This piston turns the pinion of an indexing table by air pressure on its front end. Positions run along its bore, with y = 0 at the pinion's axis and the rear positive.

- Bore: 15 mm, aluminium, open to the gear room between y −13.6 and +13.6. No seal or guide may enter that opening.
- Pinion: module 1, 36 teeth, 20°, 8 mm wide; its pitch circle touches a line 3.5 mm from the bore's axis. At home a pinion tooth points squarely at the rack.
- Travel: 19.0 mm to the rear, ending on a stop ring at y 36.5 with an 8 mm hole.
- Front cover: inner face at y −40.
- Inductive switches at y −47 and +47 must each see the piston in the last millimetre of its travel, in 8 mm holes that end at y ±49.5.
- Load: 8 bar, 141 N; up to 0.3 m/s; greased, dry air.
- Quantity: 400 a year.

The opening to the gear room sets the length. A body of 56.5 mm, starting at y −39, keeps the seal and both guide bands outside ±13.6 mm at either end of the travel.

It is turned from 42CrMo4, the teeth are cut, and it is nitrided for wear. The steel is 14.6 mm across. PTFE bands in grooves near both ends stand 0.2 mm proud and keep it off the aluminium. The front groove takes a 1.5 mm O-ring squeezed 11%, a light squeeze that saves friction.

Eleven tooth gaps cover the 19 mm of mesh with some to spare at each end. Below the roots 9.5 mm of metal remains. The flat at the tooth tips runs on to the rear end, so air behind the piston can escape.

Rods of 7 mm, 8.5 mm long in front and 11 mm behind, reach 0.5 mm past each switch's axis at the end of travel. The rear one passes through the stop ring.

CAD program (build123d, mm):

```python
"""Drive rack. z runs along the bore to the rear, from the piston's front face, which is at y = -39 at home."""

from math import degrees, pi, radians, tan
from build123d import *

BODY = 80
STATIONS, MODULE, TEETH, PRESSURE_ANGLE, BACKLASH = 6, 1, 36, 20, 0.05  # six teeth a station
STEP = 360 / STATIONS
PITCH, PITCH_R = pi * MODULE, MODULE * TEETH / 2
DOG_R = 12
DOG_D = 4
DOG_SEAT = (4.2, 2.8)
SWING = STEP + degrees((DOG_SEAT[0] - DOG_D) / 2 / DOG_R)  # one station, and the play on one side of the clutch dogs through which the pinion turns the table
STROKE = PITCH_R * radians(SWING)
RACK_X, BORE, RACK_D, RACK_L, RACK_CHAMFER = 21.5, 15, 14.6, 56.5, 0.3
RACK_FRONT = -39  # a piston's face at the front end of its stroke
RACK_LINE = RACK_X - PITCH_R  # from a rack's axis to its pitch line
RACK_GAPS = (11, 48)  # the toothed length, from the piston's face
GROOVE_W = 1.8
GROOVE_H = 1.33
RACK_SEAL_AT, BANDS_AT, BAND_W, BAND_T = 1.9, (3.8, 53), 2.5, 1.55  # a guide band at each end keeps the steel off the bore
HEAD_L = BANDS_AT[0] + BAND_W
TARGET_D = 7
TARGET_Y = 47.5
TARGET_FRONT = TARGET_Y + RACK_FRONT
TARGET_REAR = TARGET_Y - (RACK_FRONT + STROKE + RACK_L)
BOTTOM = Plane((0, 0, 0), x_dir=(1, 0, 0), z_dir=(0, 0, -1))
ABOVE = (Align.CENTER, Align.CENTER, Align.MIN)


def level(z):
    return Plane.XY.offset(z)


def turned(*corners, mode=Mode.ADD):
    """Revolves an outline of (diameter, z) corners about z; a third number chamfers that corner."""
    with BuildSketch(Plane.XZ) as section:
        Polygon(*[(d / 2, z) for d, z, *_ in corners], align=None)
        for d, z, *size in corners:
            if size:
                chamfer(section.vertices().sort_by_distance((d / 2, z, 0))[0], size[0])
    revolve(section.sketch, Axis.Z, mode=mode)


def groove(root, z, width):
    """An outside groove from z upward."""
    turned((root, z), (BODY, z), (BODY, z + width), (root, z + width), mode=Mode.SUBTRACT)


def rack_gaps(first):
    """Middles of a rack's tooth gaps, from the piston's face, given any one of them."""
    return [u for k in range(-20, 20) if RACK_GAPS[0] < (u := first + k * PITCH) < RACK_GAPS[1]]


DRIVE_GAPS = rack_gaps(-RACK_FRONT)


def rack(gaps):
    """A piston with teeth toward +x; the flat at their tips vents the room behind it."""
    with BuildPart() as body:
        turned((0, 0), (RACK_D, 0, RACK_CHAMFER), (RACK_D, RACK_L, RACK_CHAMFER), (0, RACK_L))
        groove(BORE - 2 * GROOVE_H, RACK_SEAL_AT - GROOVE_W / 2, GROOVE_W)
        for at in BANDS_AT:
            groove(BORE - 2 * BAND_T, at, BAND_W)
        with Locations((RACK_LINE + MODULE, 0, HEAD_L)):
            Box(BORE, BORE, RACK_L, align=(Align.MIN, Align.CENTER, Align.MIN), mode=Mode.SUBTRACT)
        with BuildSketch(Plane.XZ), Locations(*[(RACK_LINE, u) for u in gaps]):
            side = [(h * MODULE, PITCH / 4 + BACKLASH / 2 + h * MODULE * tan(radians(PRESSURE_ANGLE))) for h in (1, -1.25)]
            Polygon(*side, *[(x, -y) for x, y in side[::-1]], align=None)
        extrude(amount=BORE, both=True, mode=Mode.SUBTRACT)
    return body.part


with BuildPart() as drive:
    add(rack(DRIVE_GAPS))
    for face, length in (BOTTOM, TARGET_FRONT), (level(RACK_L), TARGET_REAR):
        with Locations(face):
            Cylinder(TARGET_D / 2, length, align=ABOVE)

result = drive.part
```
